Between its two pulleys, the lower run of a toothed track belt must be pressed on the glass by small wheels. Please design that wheel; one robot has six, so 1,200 a year.

It runs on the tips of the belt's teeth, with its axis 35 mm above them. The belt is 100 mm wide. A guide rib 8 mm wide stands 2.5 mm above the tips at its middle, and the wheel must clear it.

The axle is 10 mm and stands still. Two sealed ball bearings, 10 × 26 × 8 mm, sit on it with their outer faces 20 mm either side of the belt's middle, and clips on the axle hold them there. The arms that carry the axle leave 85 mm between them.

When the robot rides over a frame, one wheel can carry 180 N. It turns at 100 rpm, wet and gritty, at up to 50 °C.

The wheel is acetal, turned and bored from both ends. It runs wet without rusting and is kind to the belt's teeth.

The axis height fixes the diameter at 70 mm. I make the tread 60 mm wide, which leaves 12.5 mm to each arm. A groove 9 mm wide and 3 mm deep lets the rib pass with 0.5 mm to spare.

The bearings set a core 40 mm wide. Beyond it both ends are dished to 58 mm across, which leaves a 6 mm rim and saves about 60 g a wheel.

The seats need care, because acetal grows far more than steel when warm. I bore them to 25.86 mm, 0.55% under the bearing. From 20 to 50 °C the seat outgrows the bearing by some 0.3%, and the rest of the fit still holds the ring. Each seat ends at a shoulder, where the bore narrows to 22 mm, so the clips on the axle keep the wheel in place sideways.

The part in CadQuery (millimetres):

```python
"""Road roller."""

import cadquery as cq

LEAD = 0.5  # lead-in chamfers
BELT_TOOTH = 2.5
RIB_H = 5
RIB_GROOVE = 9
BEARINGS = {"6000": (10, 26, 8, 15.1), "6002": (15, 32, 9, 20.4), "6901": (12, 24, 6, 15.8)}  # bore, outside, width, inner ring
PLASTIC_PRESS = 0.0055
ROLLER_D = 70
ROLLER_W = 60
ROLLER_CORE = 40
ROLLER_DISH = 58
ROLLER_BORE = 22


def twin_seats(bearing, width, bore):
    """The inside of a plastic wheel with a bearing pressed into each end."""
    _, outside, wide, _ = BEARINGS[bearing]
    r, z = round(outside * (1 - PLASTIC_PRESS), 2) / 2, width / 2
    upper = [(bore / 2, z - wide), (r, z - wide), (r, z - LEAD), (r + LEAD, z)]
    return [(r, -z) for r, z in upper[::-1]] + upper


ROLLER_GROOVE = ROLLER_D - 2 * (RIB_H - BELT_TOOTH) - 1

r, z = ROLLER_D / 2, ROLLER_W / 2
half = [(ROLLER_DISH / 2, ROLLER_CORE / 2), (ROLLER_DISH / 2, z), (r - 1, z), (r, z - 1), (r, RIB_GROOVE / 2), (ROLLER_GROOVE / 2, RIB_GROOVE / 2)]
roller = (
    cq.Workplane("XZ")
    .polyline(twin_seats("6000", ROLLER_CORE, ROLLER_BORE) + half + [(r, -z) for r, z in half[::-1]])
    .close()
    .revolve(360, (0, 0), (0, 1))
)

result = roller
```
